- Visible cover round the foot of a robot arm that rises through a coffee counter.
- It has to go on after the arm is bolted down. The arm above is wider than its base, so the cover can't drop over it.
- Datum: the base's vertical axis. The base's upright rim is 115 mm across. Round it, level with the counter top, lies a land out to 140 mm, with M3 threads on a 130 mm circle at 80° to each side of the direction from which the cover's opening is closed.
- A separate tongue, 115.4 mm wide, fills that opening afterwards.
- The counter's hole is 250 mm across.
- Someone may lean a hand on it: 200 N.
- Coffee, milk, steam, daily wiping with cleaner.
- 400 needed each year.

The plate must pass round a base that is already in place, so it is a disc with a slot that runs from the centre to the edge. The slot and the hole are 116 mm wide, 0.5 mm clear of the rim on each side. The tongue then sits in the slot with 0.3 mm beside it.

Milk and cleaner call for stainless 304, laser cut, tumbled and polished. The outside is 290 mm, which laps the counter by 20 mm all round.

The weakest place is the slot's free edge, which spans 72 mm from the base's land to the counter. A 200 N hand on a strip 60 mm wide gives 200 × 72 / 4 = 3,600 N mm over 90 mm³, or 40 MPa at 3 mm thickness.

Two countersunk M3 holes keep the top flush for wiping. At 80° they stay just beside the slot, with 2.6 mm of metal between countersink and edge.

The part in CadQuery (millimetres):

```python
"""Counter plate. It slides on round the base once the arm is bolted down."""

from math import cos, radians, sin, sqrt
import cadquery as cq

CLEAR = {2: 2.4, 3: 3.4, 4: 4.5, 5: 5.5, 6: 6.6, 8: 9}
COUNTERSINK = {3: 6.72, 4: 8.96, 6: 12}
PLATE_R, PLATE_HOLE_R, PLATE = 145, 58, 3
PLATE_HOLES_R = 65
PLATE_ANGLES = (-80, 80)


def polar(r, angle):
    return r * cos(radians(angle)), r * sin(radians(angle))


mouth_x = sqrt(PLATE_R**2 - PLATE_HOLE_R**2)

result = (
    cq.Workplane("XY")
    .moveTo(0, PLATE_HOLE_R)
    .lineTo(mouth_x, PLATE_HOLE_R)
    .threePointArc((-PLATE_R, 0), (mouth_x, -PLATE_HOLE_R))
    .lineTo(0, -PLATE_HOLE_R)
    .threePointArc((-PLATE_HOLE_R, 0), (0, PLATE_HOLE_R))
    .close()
    .extrude(PLATE)
    .faces(">Z")
    .workplane(origin=(0, 0, PLATE))
    .pushPoints([polar(PLATE_HOLES_R, a) for a in PLATE_ANGLES])
    .cskHole(CLEAR[3], COUNTERSINK[3], 90)
)
```
